Two bought optical units in a fibre transceiver must sit exactly in line with their plugs, and this piece holds them up in the housing's half-round saddles. Dimensions are in mm from the housing's front face (x), middle (y) and underside (z): the barrels are 2.9 in diameter, with axes at y ±3.125, z 3.9, and have 4.1 flanges from x 15.75 to 17.15 that a plug pushes rearward with about 5 N each. The housing's pocket is 11.2 wide from x 9.8 to 19.2, with a hole for an M1.4 x 5 screw at x 16.6, and a cover lies below z 0.2. Ahead of x 12.8 the plugs need a floor at z 1.56; a latch arm with a post 2.6 wide, from x 11.4 to 14, and a tail 1.3 wide lifts from below between x 9.8 and 14.9, under a 1.8 spring at x 14. The need is 500,000 a year.

I make the clamp and the rear part of the port floor one zinc die casting, parted at floor level, then tumbled and plated.

The block rises to z 3.8, 0.1 short of the housing at the barrels' axis. The single screw therefore presses on the barrels and nothing else. The saddles have a radius 0.05 over the barrels', with the centre raised by the same amount, so that the barrels touch at the bottom. The housing takes the plugs' push behind the flanges, because only the clamping screw keeps the block itself from sliding back. If the block's flange slot ended in the same plane as the housing's, x 17.15, the block could take the push instead. Its rear face therefore stands 0.15 further back, at x 17.3, which still leaves 0.05 if the block sits forward by the 0.1 of play round its screw.

The screw's head sits in a counterbore at z 2.2, well clear of the cover. The underside stays at z 0.3.

A bore of 2.1 guides the spring. Slots 3.0 and 1.6 wide let the latch arm and its tail rise. The underside is also relieved as far as x 14.2, so the post can retract past it. The sides have 1° of draft. Straight cores would stick in the zinc, so the slots, the spring's bore, the screw's hole and counterbore and the ends of the flange slot have 0.5° toward their mouths, which opens them by at most 0.03 a side. The screw's hole and the flange slot open upward, the rest, with the relief, downward.

The part in CadQuery (millimetres):

```python
"""Optics retainer."""

import cadquery as cq

LENGTH = 56.4
LATCH_X = LENGTH - 45  # holding face of the boss
BOSS_W = 2.6
BOSS_L = 2.6
BOSS_GAP = 0.2
DRAFT, CORE_R = 1, 0.6  # draft of the outer sides and radius of their corners
CORE_DRAFT = 0.5  # draft of slots, bores and holes, toward their mouths
PLAY = 0.1  # on each side of pivots and seats
NOSE_L = 9.8
PORT = 4.69
PORT_PITCH = 6.25
AXIS_Z = 3.9
PORT_Y = (PORT_PITCH / 2, -PORT_PITCH / 2)  # transmit, receive
CATCH_X = 4.0
PORT_END = CATCH_X + 8.8
SHEET = 0.2
SEAM = 0.1
SEAT_Z = SHEET + 0.05
CRADLE_W = 11.2
FLANGE_X, FLANGE_D, CRADLE_END = (15.75, 17.15), 4.1, 18.2
FLANGE_GAP = 0.15  # behind the flanges, so that the body takes the plugs' push and the retainer doesn't
BARREL_D, CLAMP_GAP = 2.9, 0.1  # the retainer bears on the two barrels and stays clear of the body
SADDLE_EASE = 0.05  # a saddle's radius over its barrel's, so that the barrel bottoms in it after plating
WEB_Z = (2.9, 5.1)  # the metal between the flanges is left out over this height
RIB_W = 1.3
RIB_SLOT = 1.6
SPRING_X = 14
TAIL_END = 14.9
SPRING_BORE = 2.1
SCREW_CLEAR = 1.6
SCREW_HEAD = 2
CLAMP_SCREW_X = 16.6
CLAMP_SCREW_Z = 2.2
FLOOR_Z = AXIS_Z - PORT / 2


def span(u0, u1, v0, v1, radius=0):
    """A rectangle between two pairs of edges, as a sketch."""
    sketch = cq.Sketch().push([((u0 + u1) / 2, (v0 + v1) / 2)]).rect(abs(u1 - u0), abs(v1 - v0)).reset()
    return sketch.vertices().fillet(radius).reset() if radius else sketch


def disc(x, radius):
    """A circle on the middle line, as a sketch."""
    return cq.Sketch().push([(x, 0)]).circle(radius).reset()


def core(sketch, z, way):
    """A die's core from the height z up (1) or down (-1), which widens toward its mouth."""
    up = cq.Workplane("XY", origin=(0, 0, z)).placeSketch(sketch).extrude(AXIS_Z, taper=-CORE_DRAFT)
    return up if way > 0 else up.mirror("XY", (0, 0, z))


def optics_room():
    """Saddles and flange slot below the barrels; the slot's rear face stands clear of the flanges, which seat on the body's."""
    saddles = (
        cq.Workplane("YZ", origin=(PORT_END - 0.1, 0, 0))
        .pushPoints([(y, AXIS_Z + SADDLE_EASE) for y in PORT_Y])
        .circle(BARREL_D / 2 + SADDLE_EASE)
        .extrude(CRADLE_END + 0.5 - PORT_END)
    )
    flanges = (
        cq.Workplane("YZ", origin=(PORT_END, 0, 0))
        .pushPoints([(y, AXIS_Z) for y in PORT_Y])
        .circle(FLANGE_D / 2 + PLAY)
        .extrude(CRADLE_END - PORT_END)
    )
    web = (
        cq.Workplane("YZ", origin=(PORT_END, 0, 0))
        .placeSketch(span(-CRADLE_W / 2 + PLAY, CRADLE_W / 2 - PLAY, *WEB_Z))
        .extrude(CRADLE_END - PORT_END)
    )
    slot = core(span(FLANGE_X[0] - PLAY, FLANGE_X[1] + FLANGE_GAP, -CRADLE_W / 2, CRADLE_W / 2), FLOOR_Z, 1)
    return saddles.union(flanges.union(web).intersect(slot))


def latch_notch():
    """Corners (x, y) of one side of the notch through which the rocker's arm and post come."""
    return [(NOSE_L + SEAM, BOSS_W / 2 + BOSS_GAP), (LATCH_X + BOSS_GAP, BOSS_W / 2 + BOSS_GAP), (LATCH_X + BOSS_L + BOSS_GAP, RIB_W / 2 + BOSS_GAP)]


half, end, low, top = CRADLE_W / 2 - 0.15, CRADLE_END + 0.2, SEAT_Z + 0.05, AXIS_Z - CLAMP_GAP

# Floor of the ports, and the block with the lower saddles
floor = (
    cq.Workplane("XY", origin=(0, 0, FLOOR_Z))
    .placeSketch(span(NOSE_L + PLAY, end, -half, half, CORE_R))
    .extrude(low - FLOOR_Z, taper=DRAFT)
)
block = (
    cq.Workplane("XY", origin=(0, 0, FLOOR_Z))
    .placeSketch(span(PORT_END, end, -half, half, CORE_R))
    .extrude(top - FLOOR_Z, taper=DRAFT)
)
retainer = floor.union(block).cut(optics_room())

# Room for the rocker's arm, its tail and the spring, and for the post as it retracts
arm = core(span(NOSE_L - 1, PORT_END, -BOSS_W / 2 - BOSS_GAP, BOSS_W / 2 + BOSS_GAP, 0.4), FLOOR_Z, -1)
tail = core(span(NOSE_L, TAIL_END + 0.16, -RIB_SLOT / 2, RIB_SLOT / 2, 0.3), AXIS_Z, -1)  # ends just past the spring's bore
spring = core(disc(SPRING_X, SPRING_BORE / 2), AXIS_Z, -1)
notch = (
    cq.Workplane("XY")
    .polyline(latch_notch() + [(x, -y) for x, y in latch_notch()[::-1]])
    .close()
    .extrude(FLOOR_Z, taper=CORE_DRAFT)
)
retainer = retainer.cut(arm.union(tail).union(spring)).cut(notch)

# Counterbore for the screw's head, cored from below, and the screw's hole, cored from above
head = core(disc(CLAMP_SCREW_X, SCREW_HEAD / 2 + PLAY), CLAMP_SCREW_Z, -1)
hole = core(disc(CLAMP_SCREW_X, SCREW_CLEAR / 2), CLAMP_SCREW_Z, 1)
result = retainer.cut(head).cut(hole)
```
